This wheel turns the head of a tabletop robot, quietly and for years on one greasing. Datum is its lower end, which rests on a 22.6 mm retaining ring; a wave spring of 20.3 x 24 mm presses on its upper end at 12 mm.

It slides from below on to a 19.98 mm spindle with a 3 x 3 x 10 mm parallel key, whose top stands 11.2 mm from the axis. The nylon pinion has 20 teeth of module 1 and 20°, runs 30 mm from the spindle's axis, and spans 3.5 to 9.5 mm. Discs of 17 mm diameter lie against both its ends. A clutch limits the tooth force to 37 N; a hand on the head can put 0.8 N m on the key.

A 3 x 3 mm magnet must face down at 2.5 mm, 15.1 mm from the axis and 90° clockwise from the key seen from above, to pass a sensor. Make 500 a year.

Centres of 30 mm with a 20-tooth pinion fix 40 teeth of module 1. I mould the wheel in acetal, which runs well on nylon. Its teeth are 8 mm wide, so the 6 mm pinion keeps 1 mm of overlap at each end. At 37 N they see 37 / (6 x 0.39) = 16 MPa. Their tips, at 21 mm radius, pass the pinion's discs by 0.5 mm.

The hub is 27 mm across and fills the 12 mm between ring and spring. It leaves 2.1 mm of wall over the keyway. The key's flank bears about 75 N on 1.2 x 7 mm, or 9 MPa.

Grooves from both sides leave a 2.5 mm web and a 2 mm rim under the teeth, so no thick ring sinks and pulls the teeth out of round. A small boss in the lower groove grips the magnet, in a hole 0.08 mm under its size. The bore's upper mouth is chamfered, since the spindle enters there.

CAD program (CadQuery, mm):

```python
"""Pan gear."""

from math import acos, cos, degrees, pi, radians, sin, tan
import cadquery as cq

module = 1
gear_teeth = 40
backlash = 0.12
pan_gear_w = 8
gear_rim = 2
gear_web = 2.5
servo_boss_h = 5
chassis_wall = 2.5
deck_z = 86
deck_under = deck_z - chassis_wall
wave_h, gear_hub_d, gear_h, gear_bore = 1, 27, 12, 20.05
gear_z, gear_face_z = deck_under - wave_h - gear_h, deck_z - servo_boss_h - pan_gear_w
key_w = 3
key_way = 11.4
magnet = (3, 3)
magnet_r = 15.1


def polar(r, angle):
    return r * cos(radians(angle)), r * sin(radians(angle))


def gear_outline(teeth, z):
    """Involute teeth of 20 degrees, the first along x."""
    pitch_r = module * teeth / 2
    base_r, tip_r, root_r = pitch_r * cos(radians(20)), pitch_r + module, pitch_r - 1.25 * module
    involute = lambda r: tan(acos(base_r / r)) - acos(base_r / r)
    half = lambda r: degrees((pi * module / 2 - backlash) / 2 / pitch_r + involute(pitch_r) - involute(max(r, base_r)))
    step = 360 / teeth
    outline = cq.Workplane("XY", origin=(0, 0, z)).moveTo(*polar(root_r, -half(root_r)))
    for middle in [k * step for k in range(teeth)]:
        outline = (
            outline.lineTo(*polar(base_r, middle - half(base_r)))
            .threePointArc(polar(pitch_r, middle - half(pitch_r)), polar(tip_r, middle - half(tip_r)))
            .threePointArc(polar(tip_r, middle), polar(tip_r, middle + half(tip_r)))
            .threePointArc(polar(pitch_r, middle + half(pitch_r)), polar(base_r, middle + half(base_r)))
            .lineTo(*polar(root_r, middle + half(root_r)))
            .threePointArc(polar(root_r, middle + step / 2), polar(root_r, middle + step - half(root_r)))
        )
    return outline.close()


def ring_groove(inside, outside, mouth, floor):
    """Cores a wheel out between its hub and its rim."""
    taper = abs(floor - mouth) * tan(radians(1.5))
    return (
        cq.Workplane("XZ")
        .polyline([(inside / 2, mouth), (inside / 2 + taper, floor), (outside / 2 - taper, floor), (outside / 2, mouth)])
        .close()
        .revolve(360, (0, 0, 0), (0, 1, 0))
    )


def rim_bore(teeth):
    return module * (teeth - 2.5) - 2 * gear_rim


low = gear_face_z - gear_z
high, web = low + pan_gear_w, low + (pan_gear_w - gear_web) / 2
magnet_spot = cq.Workplane("XY", origin=(0, -magnet_r, low))

result = (
    gear_outline(gear_teeth, low)
    .extrude(pan_gear_w)
    .union(cq.Workplane("XY").circle(gear_hub_d / 2).extrude(gear_h))
    .cut(ring_groove(gear_hub_d, rim_bore(gear_teeth), low, web))
    .cut(ring_groove(gear_hub_d, rim_bore(gear_teeth), high, web + gear_web))
    .union(magnet_spot.circle((magnet[0] + 2.6) / 2).extrude(web - low))
    .cut(magnet_spot.circle((magnet[0] - 0.08) / 2).extrude(magnet[1]))
    .cut(cq.Workplane("XY").circle(gear_bore / 2).extrude(gear_h))
    .faces(">Z")
    .edges(cq.selectors.RadiusNthSelector(0))
    .chamfer(0.3)
    .cut(cq.Workplane("XY").box(key_way, key_w, gear_h, centered=(False, True, False)))
)
```
